Design the cap that closes a water tap and carries its lever. Datum: valve axis, the tap housing's top face z = 0.

The housing's bore is 18 mm, 17.6 at its foot. On a ledge at z = -18.5 lies a silicone rim, 17.8 mm across and 1.5 mm thick, that needs about 20% squeeze. The valve stem has a 13.6 mm flange that must be guided from z = -16.5 up through 3 mm of lift, and an 8 × 4 mm blade that passes up through the cap. A 12 mm spring pushes up on the cap with 21 N. Screw pilots for 2.9 mm screws are at x = ±13.5.

The lever, 14 mm wide, turns on a 2 mm pin 15 mm forward at z = 13.5. Its underside is 3 mm below the pin, 4.5 mm behind it. It must rest level and stop at 14°, with 85 N on the stop. A return spring, 4.8 mm in bore, stands 24 mm forward. A child lock's foot presses down 38 mm forward at z = 2.9, with up to 80 N; the housing props the cap there. 40,000 a year.

Acetal gives this part stiffness, a slippery bore for the stem and a firm grip on the pin, and it moulds accurately. A 2.5 mm plate lies on the housing. From it a sleeve reaches down 17.3 mm and leaves 1.2 mm for the 1.5 mm rim, the 20% asked. The sleeve's 14 mm bore guides the flange with 0.1 to 0.2 mm a side, and the spring works inside it. An 8.1 × 4.1 mm slot passes the blade.

The plate runs 38.5 mm forward as the lock's footing, 0.4 mm under its foot. Side walls above and below stiffen it. Two ears, 14.6 mm apart, hold the pin in 1.95 mm holes.

A block behind the pin holds the lever level. Another, 16.5 mm ahead of it, meets the lever's underside at 14°. A 4 mm peg keeps the return spring in place. The front end slopes underneath, so the lock's foot can't catch below it.

CAD program (OpenSCAD, mm):

```openscad
/* Tap cap. The valve's axis is x = y = 0 and forward is -Y. The housing's top face is at z = 26 here, so heights are 26 more than the brief's. */

$fn = 96;

EPS = 0.01;
HANDS = [-1, 1];
DRAFT = 0.6;
SMALL_CLEAR = 3.2;
TAP_BORE = 18;
TAP_TOP = 26;
CAP_T = 2.5;
CAP_SCREW_X = 13.5;
LEDGE_Z = 7.5;
RIM_SET = 1.2;
STEM_W = 8;
STEM_T = 4;
GUIDE_R = 7;
PIN_D = 2;
PIN_Z = 39.5;
LEVER_PIN_Y = -15;
LEVER_H = 6;
LEVER_HALF = 7;
LEVER_Z = PIN_Z - LEVER_H / 2;
CAP_TOP = TAP_TOP + CAP_T;
LEVER_SPRING_Y = -24;
KEEL = 1.5;
STROKE = 14;
BEAK_Y = -38.5;
SPRING_PEG = 4;

cheek = LEVER_HALF + 1.5;
reach = 17.5;
stop_z = PIN_Z - LEVER_H / 2 / cos(STROKE) - reach * tan(STROKE);

// A drafted round, from its large end.
module boss(d, length) {
    cylinder(h = length, r1 = d / 2, r2 = d / 2 - length * tan(DRAFT));
}

// A drafted extrusion, from its large end.
module block(w, h, length) {
    inset = 2 * length * tan(DRAFT);
    linear_extrude(height = length, scale = [(w - inset) / w, (h - inset) / h], slices = 1)
        square([w, h], center = true);
}

module outline() {
    difference() {
        union() {
            circle(r = TAP_BORE / 2 + 2);
            hull()
                for (hand = HANDS)
                    translate([hand * CAP_SCREW_X, 0])
                        circle(d = 7.5);
            translate([-cheek - 1.25, BEAK_Y])
                square([2 * cheek + 2.5, -BEAK_Y]);
        }
        for (hand = HANDS)
            translate([hand * CAP_SCREW_X, 0])
                circle(d = SMALL_CLEAR);
        square([STEM_W + 0.1, STEM_T + 0.1], center = true);
    }
}

module plate() {
    difference() {
        translate([0, 0, TAP_TOP])
            linear_extrude(height = CAP_T)
                outline();

        // the front end slopes back underneath to the housing's prop, so that the lock's foot can't catch below it
        translate([0, BEAK_Y, CAP_TOP])
            rotate([18, 0, 0])
                translate([-15, -5, -5])
                    cube([30, 5, 5 + EPS]);
    }
}

module guide() {
    rotate_extrude()
        polygon([
            [GUIDE_R - 0.2, TAP_TOP],
            [GUIDE_R, LEDGE_Z + RIM_SET],
            [TAP_BORE / 2 - 0.3, LEDGE_Z + RIM_SET],
            [TAP_BORE / 2 - 0.1, TAP_TOP]
        ]);
}

module cap() {
    difference() {
        union() {
            plate();
            guide();
            for (hand = HANDS) {
                translate([hand * cheek, -14, CAP_TOP])
                    block(2.4, 28, 4);
                translate([hand * cheek, -22.5, TAP_TOP])
                    mirror([0, 0, 1])
                        block(2.4, 26, 8);
                translate([hand * cheek, LEVER_PIN_Y, CAP_TOP])
                    block(2.4, 8, PIN_Z + 3.5 - CAP_TOP);
            }
            translate([0, LEVER_SPRING_Y, CAP_TOP])
                boss(SPRING_PEG, 3);
            translate([0, -6, CAP_TOP])
                block(8, 2, LEVER_Z - KEEL - CAP_TOP); // the lever rests here
            translate([0, LEVER_PIN_Y - reach + 1, CAP_TOP])
                block(2 * LEVER_HALF - 2, 2.1, stop_z - CAP_TOP); // and stops here
        }
        translate([-15, LEVER_PIN_Y, PIN_Z])
            rotate([0, 90, 0])
                cylinder(h = 30, d = PIN_D - 0.05);
    }
}

cap();
```
